A cooling-air tunnel in a rack chiller needs a removable top, taken off with two screws to reach the fans. Measured from the chassis centreline (x), the front panel's face (y) and the underside (z), it rests at z 129 on 2 mm ledges whose facing edges at the front are x -207 and 56, each with a 7 mm deep gap from y 11 to 20; the front panel's back is at y 3, with 116 mm air inlets centred at x -145 and -25, z 66.25, and guard nuts on a 105 mm square round each, up to z 123, the rear panel's outer face is at y 559 with M4 threads at x -209 and 52, z 112, and the next cover begins at x 72.75. Fins reach z 126, nothing may stand above z 132.5, the chassis wall ends at x -220, and 600 are made a year.

Two screws at the rear leave the front edge to be held some other way, so the front hooks under the ledges. The cover is 2 mm 5052-H32 sheet, laser cut and bent, with its top at z 131.

A 12 mm lip folds down at y 4, 1 mm behind the front panel, and ends at z 119, with cut-outs round the guard nuts and the air inlets. Hooks at both ends of the lip reach 6 mm under the ledges with 0.4 mm of play. They drop through the gaps with the cover set 10 mm back, and sliding it forward locks them.

Two tabs 16 mm wide fold down outside the rear panel. Their 5.2 mm holes give the M4 screws room for bending error. The sheet runs from x -217 to 71.25, which leaves a 1.5 mm seam to the next cover.

The model, in FreeCAD:

```python
"""Tunnel cover."""

import math

import FreeCAD as App
import Part
from FreeCAD import Vector

BACK = Vector(0, 1, 0)
BOTH = (-1, 1)
WIDE = 5.2  # for M4 where a bend lies between the holes that meet
PANEL_H = 132.5
PANEL_T = 3
AIR_D, AIR_X, FAN_PITCH = 116, (-145, -25), 105
T, BEND_R = 2, 2  # sheet and inside radius
DEPTH = 559
TOP = 131
LEDGE_Z = TOP - T
LEDGE_X = 207
SEAM_X, SEAM_GAP, COVER_X = 72, 1.5, 217
DIVIDER_X, RAIL = 40, (56, 80)  # the divider's tunnel face, and its rail under the seam
BAY_X = DIVIDER_X + T
LIP = 12
HOOK = 6
TAB_W = 16
TAB_Z = 112
TAB_X = (TAB_W / 2 - COVER_X, BAY_X + 10)


def block(xs, ys, zs):
    return Part.makeBox(xs[1] - xs[0], ys[1] - ys[0], zs[1] - zs[0], Vector(xs[0], ys[0], zs[0]))


def rod(d, x, y, z):
    """A cutter along y, long enough for one sheet."""
    return Part.makeCylinder(d / 2, 3 * T, Vector(x, y, z), BACK)


def flange(x, y, inward, width, leg):
    """A flange folded down from the top sheet; x, y is the middle of the fold's outside."""
    outside = BEND_R + T

    def point(u, v):
        return Vector(x - width / 2, y + inward * u, TOP - v)

    def bend(start, radius, end):
        mid = outside - radius * math.sqrt(0.5)
        return Part.Arc(point(*start), point(mid, mid), point(*end)).toShape()

    section = Part.Wire([
        Part.makeLine(point(0, outside), point(0, leg)),
        Part.makeLine(point(0, leg), point(T, leg)),
        Part.makeLine(point(T, leg), point(T, outside)),
        bend((T, outside), BEND_R, (outside, T)),
        Part.makeLine(point(outside, T), point(outside, 0)),
        bend((outside, 0), outside, (0, outside)),
    ])
    return Part.Face(section).extrude(Vector(width, 0, 0))


edges = (-COVER_X, SEAM_X - SEAM_GAP / 2)
ledges = (-LEDGE_X, RAIL[0])
front, middle, span = PANEL_T + 1, sum(ledges) / 2, ledges[1] - ledges[0]

sheet = block(edges, (front + BEND_R + T, DEPTH), (LEDGE_Z, TOP))

# room for the tabs' bends, with a relief slit on either side
notches = []
for x in TAB_X:
    notches.append(block((x - TAB_W / 2, x + TAB_W / 2), (DEPTH - BEND_R, DEPTH + T), (LEDGE_Z - 1, TOP + 1)))
    for s in BOTH:
        slit = x + s * (TAB_W + T) / 2
        notches.append(block((slit - T / 2, slit + T / 2), (DEPTH - BEND_R - T / 2, DEPTH + T), (LEDGE_Z - 1, TOP + 1)))
sheet = sheet.cut(notches)

folds = [
    flange(middle, front, 1, span - 4, LIP),
    block((ledges[0] - HOOK, ledges[1] + HOOK), (front, front + T), (TOP - LIP, LEDGE_Z - T - 0.4)),  # hooks
]
for x in TAB_X:
    folds.append(flange(x, DEPTH + T, -1, TAB_W, TOP - TAB_Z + 7))
lid = sheet.multiFuse(folds).removeSplitter()

holes = [rod(WIDE, x, DEPTH - T, TAB_Z) for x in TAB_X]
for x in AIR_X:  # the lip clears the guards
    holes.append(rod(AIR_D, x, PANEL_T, PANEL_H / 2))
    for s in BOTH:
        holes.append(rod(10.5, x + s * FAN_PITCH / 2, PANEL_T, PANEL_H / 2 + FAN_PITCH / 2))

result = lid.cut(holes)
Part.show(result)
```
